- This plate holds the four motors of a 260 g ducted quadcopter and ties them to the guard below and to a floating shell above.
- Positions are from the craft's centre, nose toward −y.
- Motors hang below at (±38.2, ±38.2): M2 threads on a 9 mm circle, three used; the turning shaft ends 0.1 mm below the face.
- Guard: M2 screws at 30 mm on both axes.
- Four rubber mounts with 6.4 mm necks at (±9.8, ±24.3).
- Board below: lock nuts 18 mm out on both axes, 4.6 mm across corners, on studs that rise 3 mm past the plate's underside. Solder pads from (16.7, 10.7) to (20.2, 7.2), mirrored into each quarter, need an iron from above.
- Behind the centre, an 8.9 x 3.2 mm USB socket stands through at y = 13.2, and a battery lead with a capacitor, about 13 x 11 mm, must pass.
- A radio antenna is tied crosswise at y = −39.3.
- At the rear, a 7 mm wide TPU antenna holder lies between guard and plate from y = 34.5 to 38; the plate must press it down by 0.3 mm.
- Each motor: 3 N thrust, 350 Hz in hover. Air enters from above.
- 12,000 a year; fibre laminates aren't available.

Stiffness for little blocked air is the whole task, so I use 7075-T6 and leave only bars. Two bars of about 4.7 mm run to each motor. At 2.5 mm thick, 3 N on a 39 mm lever gives 24 MPa even if one bar carries it all. I estimate the first arm resonance at 435 Hz, above the hover speed; a 2 mm plate would fall below it.

The window between each pair of bars lies over the solder pads. Three more windows clear the lock nuts. A larger one at the rear takes the fourth nut and the USB socket, and is 16 mm wide, so the battery lead passes through it with its capacitor. A 4.8 mm hole over each shaft keeps the plate off its turning end. A slot in the nose takes the antenna's tie, and the tail runs out to y = 38 to hold the antenna holder down.

The outline and windows are blanked from strip in a progressive die. The motor screw holes leave only 1.2 mm to the edge, which punching would tear, so the screw holes are drilled afterwards. The plate is then tumbled and anodised black.

The part in CadQuery (millimetres):

```python
"""Main plate."""

import cadquery as cq

MOTOR_AT = 38.2  # rotor axes, in x and y
POST_AT = 30  # the four posts whose screws join plate, guard and belly cover
PLATE_T = 2.5
DAMPER_X, DAMPER_Y = 9.8, 24.3
M2_CLEAR = 2.2
M2_FREE = 2.4
PAD_R, EAR_R, RELIEF_D, MOTOR_PCD = 6.8, 4.2, 4.8, 9
ARM_OUTER = [(32.6, 0), (42.2, 36)]
ARM_INNER = [(34.5, 36.9), (20, 23.6)]
PLATE_TAIL = [(14.5, 29), (7.5, 38)]
PLATE_NOSE = [(14.5, 28.6), (8.5, 32.5), (5, 42.3)]
ARM_WINDOW = [(36.3, 32.2, 1.3), (28.8, 4.2, 2.2), (21, 4.8, 6), (13.2, 9.8, 2.2)]  # x, y, corner radius
NUT_WINDOW = [(10.5, -6, 3), (14.3, -6, 2.5), (24, 0, 3), (14.3, 6, 2.5), (10.5, 6, 3)]
LEAD_WINDOW = [(8, 8.5, 2.5), (8, 17.6, 3), (3.5, 22.2, 3)]  # the battery plug passes it, and the USB socket stands in it
CENTRE_WINDOW, WINDOW_R = (16, 12), 3
TIE_SLOT = (6, 2.6, -35.2)  # length, width, y
NECK_D = 6.4
ROTORS = {  # side in x and y, turning sense from above, angle of the first blade
    "front right": (-1, -1, 1, 160), "front left": (1, -1, -1, 22), "rear left": (1, 1, 1, -15), "rear right": (-1, 1, -1, 206)}
MOTOR_PLACES = [(sx * MOTOR_AT, sy * MOTOR_AT) for sx, sy, _, _ in ROTORS.values()]
DAMPER_PLACES = [(sx * DAMPER_X, sy * DAMPER_Y) for sy in (-1, 1) for sx in (-1, 1)]


def both_sides(half):
    """A closed outline from its +x half."""
    return [*half, *[(-x, *rest) for x, *rest in reversed(half)]]


def rounded_window(corners):
    """A plate-thick prism from corners (u, v, radius)."""
    window = cq.Workplane("XY").polyline([c[:2] for c in corners]).close().extrude(PLATE_T)
    for u, v, r in corners:
        window = window.edges(cq.selectors.NearestToPointSelector((u, v, PLATE_T / 2))).fillet(r)
    return window


def motor_screw_places():
    """Three of the four holes of each motor's 9 mm circle."""
    r = MOTOR_PCD / 2
    return [(x + dx, y + dy) for x, y in MOTOR_PLACES for dx, dy in ((r, 0), (-r, 0), (0, r if y > 0 else -r))]


def is_seam(edge):
    c = edge.Center()
    return abs(c.y) < 0.01 or (abs(c.x) > MOTOR_AT - PAD_R - 0.01 and abs(c.y) > MOTOR_AT - 0.01)


def make_blank():
    arm = [*ARM_OUTER, (MOTOR_AT, MOTOR_AT), *ARM_INNER]
    half = [*[(x, -y) for x, y in reversed(arm + PLATE_NOSE)], *arm[1:], *PLATE_TAIL]
    blank = (
        cq.Workplane("XY")
        .polyline(both_sides(half)).close().extrude(PLATE_T)
        .pushPoints(MOTOR_PLACES).circle(PAD_R).extrude(PLATE_T)
        .pushPoints([(POST_AT, 0), (-POST_AT, 0)]).circle(EAR_R).extrude(PLATE_T)
        .edges("|Z").filter(lambda e: not is_seam(e)).fillet(2)
    )
    for sx, sy, _, _ in ROTORS.values():
        blank = blank.cut(rounded_window([(sx * x, sy * y, r) for x, y, r in ARM_WINDOW[::sx * sy]]))
    nut_window = rounded_window(NUT_WINDOW)
    for angle in (180, 270, 360):
        blank = blank.cut(nut_window.rotate((0, 0, 0), (0, 0, 1), angle))
    blank = blank.cut(rounded_window(both_sides(LEAD_WINDOW)))
    blank = blank.cut(cq.Workplane("XY").rect(*CENTRE_WINDOW).extrude(PLATE_T).edges("|Z").fillet(WINDOW_R))
    return blank.cut(cq.Workplane("XY").center(0, TIE_SLOT[2]).slot2D(*TIE_SLOT[:2]).extrude(PLATE_T))


def make_main_plate():
    return (
        make_blank()
        .faces(">Z").workplane(origin=(0, 0, 0))
        .pushPoints(motor_screw_places()).hole(M2_CLEAR)
        .polarArray(POST_AT, 0, 360, 4).hole(M2_FREE)
        .pushPoints(MOTOR_PLACES).hole(RELIEF_D)
        .pushPoints(DAMPER_PLACES).hole(NECK_D)
    )


result = make_main_plate()
```
